- Supports the free end of a 16 x 5 ball screw that drives a cross slide.
- Datums: the saddle's top; the screw's axis, 80 above it; and the plane where the screw's 16 mm thread ends, called 0.
- Bearing 10 x 26 x 8, from 0 to 8, fixed on the journal by a circlip of 13.2. The journal ends at 11.5.
- The screw is held lengthwise at its motor end, 430 away. It grows 0.1 mm when 20 K warmer.
- Load: half of the screw's 0.67 kg, at 3000 rpm (250 mm/s on a 5 mm lead).
- The fitter aligns the block to the screw while the screw is in place, working from above.
- Room: the saddle ends at 25. A stop stands 48 to one side of the axis.
- Ordinary workshop; 30 a year.

The load is only a few newtons; what counts is that the bearing sits in line and the screw can grow. I mill the block from S235 flat bar, 20 thick, and black it. The seat is bored in the set-up that cuts the sole, so the height of 80 comes out right.

The 26 mm seat is bored to H7, so that the bearing's outer ring slides in it as the screw grows. It is 9 deep for a bearing 8 wide. That leaves 1 mm for a growth of about 0.1. Behind it a 22 mm bore clears circlip and journal.

The body is 40 wide, with 7 mm of steel beside the seat and 6 above. At the bottom it spreads into two ears, 12 thick and 86 across, which stay 5 mm clear of the stop. Their M6 screws stand 35 from the axis, so a key reaches them past the ball screw. The 6.6 mm holes let the block shift by 0.3 each way before it is tightened.

The model, in OpenSCAD:

```openscad
// X tail block.
// The screw's axis is the z axis and y points up, so the saddle's top is y = -80.
// Plane 0 is z = 0; what the brief counts from it away from the motor runs toward -z here.

$fn = 96;
eps = 0.01;

CLEARANCE = 6.6;  // M6
BRACKET_FOOT_T = 12;
TAIL_BEARING = [10, 26, 8];
TAIL_T = 20;
TAIL_SCREWS = [-35, 35];
X_AXIS_H = 80;
EAR_EDGE = 8;
EAR_R = 8.5;
TOP_R = 3;
BORE = 22;

// The outline of a block with two ears, whose screws can be eased while the ball screw is in.
module footed(half, top, height, screw) {
    ear = BRACKET_FOOT_T - height;

    translate([-screw - EAR_EDGE, -height])
        square([2 * (screw + EAR_EDGE), BRACKET_FOOT_T]);

    hull() {
        translate([-half, -height])
            square([2 * half, BRACKET_FOOT_T]);
        for (x = [-1, 1] * (half - TOP_R))
            translate([x, top - TOP_R])
                circle(TOP_R);
    }

    for (side = [0, 1])
        mirror([side, 0])
            translate([half, ear])
                difference() {
                    translate([-1, -1])
                        square(EAR_R + 1);
                    translate([EAR_R, EAR_R])
                        circle(EAR_R);
                }
}

height = X_AXIS_H;

difference() {
    translate([0, 0, -TAIL_T])
        linear_extrude(TAIL_T)
            footed(20, 19, height, TAIL_SCREWS[1]);

    // bearing seat
    translate([0, 0, -TAIL_BEARING[2] - 1])
        cylinder(d = TAIL_BEARING[1], h = TAIL_BEARING[2] + 1 + eps);

    // through bore
    translate([0, 0, -TAIL_T - eps])
        cylinder(d = BORE, h = TAIL_T + 2 * eps);

    // foot screws
    for (x = TAIL_SCREWS)
        translate([x, -height - eps, -TAIL_T / 2])
            rotate([-90, 0, 0])
                cylinder(d = CLEARANCE, h = BRACKET_FOOT_T + 2 * eps);
}
```
